Condensate collects in a steel vacuum tank and has to be let out at its lowest wall. The wall alone is too thin to hold the drain plug.

- The wall is 4 mm thick, with a 14 mm hole.
- The plug is R1/8, with 6 mm of thread, and is removed now and then with a spanner.
- The joint to the wall must be permanent and airtight at -80 kPa.
- Water must not be trapped behind a rim inside the tank.
- The tank is hot-dip galvanised afterwards.
- One per tank, 60 tanks a year.

A small round part with a shoulder comes straight off the lathe, in S235 so that it welds to the tank. Its 13.8 mm spigot centres it in the 14 mm hole. The spigot is 4 mm long, as thick as the wall, so it ends flush inside and water runs out over it.

Outside, a collar of 16 mm diameter and 3 mm height rests on the wall and gives the weld a corner to run round. Together they make 7 mm of G1/8 thread, enough for the plug's 6 mm. The thread leaves 2 mm of metal in the spigot.

I drill after welding and tap after galvanising, because the heat would distort a finished thread and zinc would fill it. Both outer edges are broken by 0.5 mm.

The part in CadQuery (millimetres):

```python
"""Drain boss, drawn upside down: z = 0 is the wall's outer face, and the collar, which hangs under the tank, points to +Z."""

import cadquery as cq

G18_D = 9.728  # ISO 228 G1/8
BREAK = 0.5
BOSS_SPIGOT_H = 4
DRAIN_BOSS_D = 16
DRAIN_BOSS_H = 3
DRAIN_SPIGOT = 13.8

boss = (
    cq.Workplane("XY")
    .circle(DRAIN_BOSS_D / 2)
    .extrude(DRAIN_BOSS_H)
    .faces("<Z")
    .workplane()
    .circle(DRAIN_SPIGOT / 2)
    .extrude(BOSS_SPIGOT_H)
    .faces("<Z or >Z")
    .edges()
    .chamfer(BREAK)
    .faces(">Z")
    .workplane()
    .hole(G18_D)
)

result = boss
```
